- The installer lays eight wires in this part and swings it shut by thumb, which drives them into fixed slotted blades; 100 N wanted at most.
- Datum: middle of the socket's lower front edge; y rearward, z up; mm.
- Hinge: pin 1.5 at y 15, z 5.3, between lugs 5 apart.
- Blades: 0.45 thick, tips at z 4.2; x ±8.0 at y 20.6 and 26.6, x ±5.9 at y 23.6 and 29.6. Wires lie along x and end with centres at z 6.3; 25 N each.
- Wires: 0.9 to 1.05 over insulation; colours must stay visible.
- Block: hollow from y 17.3 to 32, at least 20.4 wide, under a deck at z 8.7; end plate before the hinge at y 12.6; seat 20.6 wide at z 3.9, rear face y 33.2; tooth 5.6 wide, top z 14.2, reaching y 34.4.
- Cable: 5 to 6, leaving rearward under an arch whose top is at z 9.2; 50 N pull.
- Nothing may pass y 41.
- V-0; two side movements at most; 1,000,000 a year.

Visible colours call for a clear plastic, and the catch for a tough one: PC V0, moulded with a core pin for the hinge and a rear slide for the catch.

The wires' moment about the hinge is 2,020 N·mm. A thumb at y 34.5 needs 104 N for the wires alone. The catch's legs push back with 7 N as they ride over the tooth, which adds about 10 N at the thumb: 114 N, 14 % over the aim. The jaw's squeeze on the jacket comes on top, and the whole is to be tested. To meet the aim, the tab and its pad must end 2.5 further back, the tab at y 40.8, which moves the thumb to y 37, and the catch's legs must be 1.0 thick instead of 1.2, which cuts their push to 4 N. The wires then need 92 N and the catch 5 N: 97 N. If the jaw's squeeze takes more than the 3 N left, the jaw must go, as the tie takes the pull. A pad 0.7 thick stiffens the tab.

Three walls on each side stand beside the two blade rows, so each wire is held on both sides of its blade. Channels 0.9 wide hold the insulation and have a lead-in. A cross wall passes the load to arms 1.7 thick.

The catch is a loop with a 6 wide window for cable and tooth. It overlaps the tooth by 1.0; legs 1.2 thick and 10.5 high are then strained 1.6 % on opening. Its bar flares out for a fingernail.

A 0.7 high jaw bites the jacket, and two slots take a 2.5 cable tie for the pull.

The part in FreeCAD (millimetres):

```python
"""Wire cap."""

from math import radians, sqrt, tan
import FreeCAD as App
import Part
from FreeCAD import Vector

DRAFT = 0.5
WALL = 1.2
PLAY = 0.1
LAND = 0.5  # flat on the jaw's tip; it also sets the edges of the catch's bar
IDC_INNER_X, IDC_STAGGER, IDC_Y, IDC_PITCH = 5.9, 2.1, 20.6, 3
BLOCK_BACK = 33.2
BLOCK_Z = 2.5
BLOCK_R = 0.4
CABLE_W = 6
HINGE_Y = 15
HINGE_Z = 5.3
LUG_GAP = 5
PIN_D = 1.5
TOOTH_Z = 14.2
CAP_W, CAP_T, TAB_BACK, TAB_TAPER, TAB_BEVEL = 20, 1.4, 38.3, 2.1, 0.5
CAP_FRONT = 18.5
CAP_HEEL = 1.7
PAD_W, PAD_H, PAD_FRONT, PAD_RAMP = 15, 0.7, 21.3, 2.5
ARM_T, ARM_R, ARM_BACK, CROSS_T = 1.7, 2.1, 27, 1.6
PUSHER_T, PUSHER_TOP, PUSHER_BACK, WIRE_Z, WIRE_SLOT, WIRE_LEAD = 1.1, 7.3, 31.4, 6.3, 0.9, 1.1  # for cores of 0.9 to 1.05
LOOP_W = 14
LOOP_TOP = 16.4
LOOP_FLARE = 1.1
JAW_W, JAW_H, JAW_L = 5, 0.7, 1.5
TIE_X, TIE_Y, TIE_W, TIE_L = 2.3, 35.9, 1.3, 2.6  # slots for a cable tie of 2.5, which the installer fits
IDC_YS = [IDC_Y + k * IDC_PITCH for k in range(4)]
CAP_TOP = BLOCK_Z + CAP_T
REAR_WALL_Y, LOOP_Y, LOOP_Z = BLOCK_BACK - WALL, BLOCK_BACK + PLAY, TOOTH_Z + 2 * PLAY


def lean(length):
    return length * tan(radians(DRAFT))


def profile(points, width):
    """Extrudes a side view (y, z) to a width centred on x = 0."""
    corners = [Vector(-width / 2, y, z) for y, z in points]
    return Part.Face(Part.makePolygon(corners + corners[:1])).extrude(Vector(width, 0, 0))


def rounded_block(x, y, width, length):
    """Block centred on (x, y), from z = 0 to the cap's top, with round upright edges."""
    block = Part.makeBox(width, length, CAP_TOP, Vector(x - width / 2, y - length / 2, 0))
    return block.makeFillet(BLOCK_R, [e for e in block.Edges if e.BoundBox.ZLength > CAP_TOP / 2])


def drafted_wall(x, y, width, length):
    """Wall centred on (x, y), from the cap's top to the pushers' top, with draft on all sides."""
    height = PUSHER_TOP - CAP_TOP
    dx, dy, inset = width / 2, length / 2, lean(height)
    wall = Part.makeWedge(-dx, 0, -dy, inset - dy, inset - dx, dx, height, dy, dy - inset, dx - inset)
    wall.rotate(Vector(0, 0, 0), Vector(1, 0, 0), 90)
    wall.translate(Vector(x, y, CAP_TOP))
    return wall


def wire_channel(y):
    """Slot with a round bottom, open at the pushers' top."""
    x, r = -CAP_W / 2, WIRE_SLOT / 2
    bottom = Part.Arc(Vector(x, y - r, WIRE_Z), Vector(x, y, WIRE_Z - r), Vector(x, y + r, WIRE_Z)).toShape()
    sides = Part.makePolygon(
        [
            Vector(x, y + r, WIRE_Z),
            Vector(x, y + r, PUSHER_TOP),
            Vector(x, y - r, PUSHER_TOP),
            Vector(x, y - r, WIRE_Z),
        ]
    )
    return Part.Face(Part.Wire([bottom] + sides.Edges)).extrude(Vector(CAP_W, 0, 0))


arm_x, cross_wall_y = LUG_GAP / 2 - 1.5 * PLAY, CAP_FRONT + CROSS_T
pusher_xs = [IDC_INNER_X + (k - 0.5) * IDC_STAGGER for k in range(3)]

# plate and finger tab
plate = profile(
    [
        (CAP_FRONT, BLOCK_Z + 3 * PLAY),
        (CAP_FRONT + CAP_HEEL, BLOCK_Z),
        (TAB_BACK - TAB_BEVEL, BLOCK_Z),
        (TAB_BACK, CAP_TOP - TAB_BEVEL),
        (TAB_BACK - TAB_TAPER, CAP_TOP),
        (CAP_FRONT, CAP_TOP),
    ],
    CAP_W,
)

# round corners
plan = rounded_block(0, (CAP_FRONT + TAB_BACK) / 2, CAP_W, TAB_BACK - CAP_FRONT)

# thumb pad, which stiffens the tab
back = TAB_BACK - 2 * TAB_BEVEL
pad = profile(
    [
        (PAD_FRONT, BLOCK_Z),
        (PAD_FRONT + PAD_RAMP, BLOCK_Z - PAD_H),
        (back - PAD_RAMP, BLOCK_Z - PAD_H),
        (back, BLOCK_Z),
    ],
    PAD_W,
)

# a wall on each side of a row of blades; a cross wall leads their load to the arms
pushers = [
    drafted_wall(side * x, (CAP_FRONT + PUSHER_BACK) / 2, PUSHER_T, PUSHER_BACK - CAP_FRONT)
    for side in (-1, 1)
    for x in pusher_xs
]
cross_wall = drafted_wall(0, (CAP_FRONT + cross_wall_y) / 2, 2 * pusher_xs[1], CROSS_T)

# wire channels, with a lead-in
channels = [wire_channel(y) for y in IDC_YS]
lead = WIRE_LEAD * sqrt(2) / 2
lead_ins = [
    profile(
        [(y + lead, PUSHER_TOP), (y, PUSHER_TOP + lead), (y - lead, PUSHER_TOP), (y, PUSHER_TOP - lead)],
        CAP_W,
    )
    for y in IDC_YS
]

arm_sides = Part.makePolygon(
    [
        Vector(arm_x, HINGE_Y, HINGE_Z - ARM_R),
        Vector(arm_x, cross_wall_y, BLOCK_Z),
        Vector(arm_x, ARM_BACK, CAP_TOP),
        Vector(arm_x, cross_wall_y, HINGE_Z + ARM_R),
        Vector(arm_x, HINGE_Y, HINGE_Z + ARM_R),
    ]
)
arm_end = Part.Arc(
    Vector(arm_x, HINGE_Y, HINGE_Z + ARM_R),
    Vector(arm_x, HINGE_Y - ARM_R, HINGE_Z),
    Vector(arm_x, HINGE_Y, HINGE_Z - ARM_R),
).toShape()
pin_hole = Part.makeCylinder(
    (PIN_D + PLAY) / 2, ARM_T, Vector(arm_x - ARM_T, HINGE_Y, HINGE_Z), Vector(1, 0, 0)
)
arm = Part.Face(Part.Wire(arm_sides.Edges + [arm_end])).extrude(Vector(-ARM_T, 0, 0)).cut(pin_hole)

# jaw that bites the jacket under the block's arch
jaw = profile(
    [
        (REAR_WALL_Y - LAND, CAP_TOP),
        (REAR_WALL_Y - LAND + JAW_L, CAP_TOP),
        (REAR_WALL_Y, CAP_TOP + JAW_H),
        (REAR_WALL_Y - LAND, CAP_TOP + JAW_H),
    ],
    JAW_W,
)

# the catch, whose bar flares out for a fingernail
inner, outer = LOOP_Y + lean(LOOP_Z - CAP_TOP), LOOP_Y + WALL - lean(LOOP_Z - CAP_TOP)
loop = profile(
    [
        (LOOP_Y, CAP_TOP),
        (LOOP_Y + WALL, CAP_TOP),
        (outer, LOOP_Z),
        (outer + LOOP_FLARE, LOOP_TOP - LAND),
        (inner + LOOP_FLARE, LOOP_TOP),
        (inner, LOOP_Z + LAND),
    ],
    LOOP_W,
)

# drafted sides, and a window for the cable and the tooth
loop_top_x = LOOP_W / 2 - lean(LOOP_TOP - CAP_TOP)
loop_outline = Part.makePolygon(
    [
        Vector(-LOOP_W / 2, 0, CAP_TOP),
        Vector(-CABLE_W / 2, 0, CAP_TOP),
        Vector(-CABLE_W / 2, 0, LOOP_Z),
        Vector(CABLE_W / 2, 0, LOOP_Z),
        Vector(CABLE_W / 2, 0, CAP_TOP),
        Vector(LOOP_W / 2, 0, CAP_TOP),
        Vector(loop_top_x, 0, LOOP_TOP),
        Vector(-loop_top_x, 0, LOOP_TOP),
        Vector(-LOOP_W / 2, 0, CAP_TOP),
    ]
)
loop_front = Part.Face(loop_outline).extrude(Vector(0, TAB_BACK, 0))

tie_slots = [rounded_block(x, TIE_Y, TIE_W, TIE_L) for x in (-TIE_X, TIE_X)]

cap = (
    plate.common(plan)
    .fuse([pad, cross_wall] + pushers)
    .cut(channels)
    .cut(lead_ins)
    .fuse([arm, arm.mirror(Vector(0, 0, 0), Vector(1, 0, 0)), jaw, loop.common(loop_front)])
    .cut(tie_slots)
    .removeSplitter()
)

result = cap
Part.show(result)
```
